Clamp a small air valve to its bracket by hand. The valve's neck has an M30 × 1.5 outside thread that runs 10 mm down from its top. Bracket and a sheet-metal clip lie on the valve's shoulder below, and the clip's upper face is 5 mm under the neck's top. The clip has a 30.5 mm hole round the neck, and its upright back starts to curve up 20 mm from the axis. The part may not rise above the neck, because a lever works there. The clip pulls upward with 20 N at most. It is an indoor part, needed 900 times a year and loosened for service.

The 5 mm between clip and neck top sets the thickness: a flat ring of 5 mm ends flush and has a little over three threads of M30 × 1.5. That is ample for a 20 N pull and a hand-tightened joint.

The diameter lies between two limits. It must cover the 30.5 mm hole and stay within 20 mm of the axis to turn past the clip's back. At 36 mm it leaves 2 mm to the bend, and inside its chamfer it bears on a ring just over 2 mm wide.

A spanner has no room inside the clip, so the nut is round, with a knurl on the rim that is called out and not drawn. It is turned from free-machining brass bar and parted off. Both outer edges have 0.5 mm chamfers, which spare the fingers and the clip.

The model, in build123d:

```python
"""Valve nut."""

from build123d import *

EDGE = 0.5
NECK_D = 30
NUT_D, NUT_T = 36, 5
UP = (Align.CENTER, Align.CENTER, Align.MIN)


def rims(part, d, *heights):
    """The circular edges of diameter d at these heights."""
    return [e for e in part.edges().filter_by(GeomType.CIRCLE)
            if abs(2 * e.radius - d) < 0.01 and any(abs(e.arc_center.Z - z) < 0.01 for z in heights)]


d = NUT_D
bore = NECK_D
h = NUT_T

with BuildPart() as ring:
    Cylinder(d / 2, h, align=UP)
    chamfer(rims(ring, d, 0, h), EDGE)
    Hole(bore / 2)

result = ring.part
```
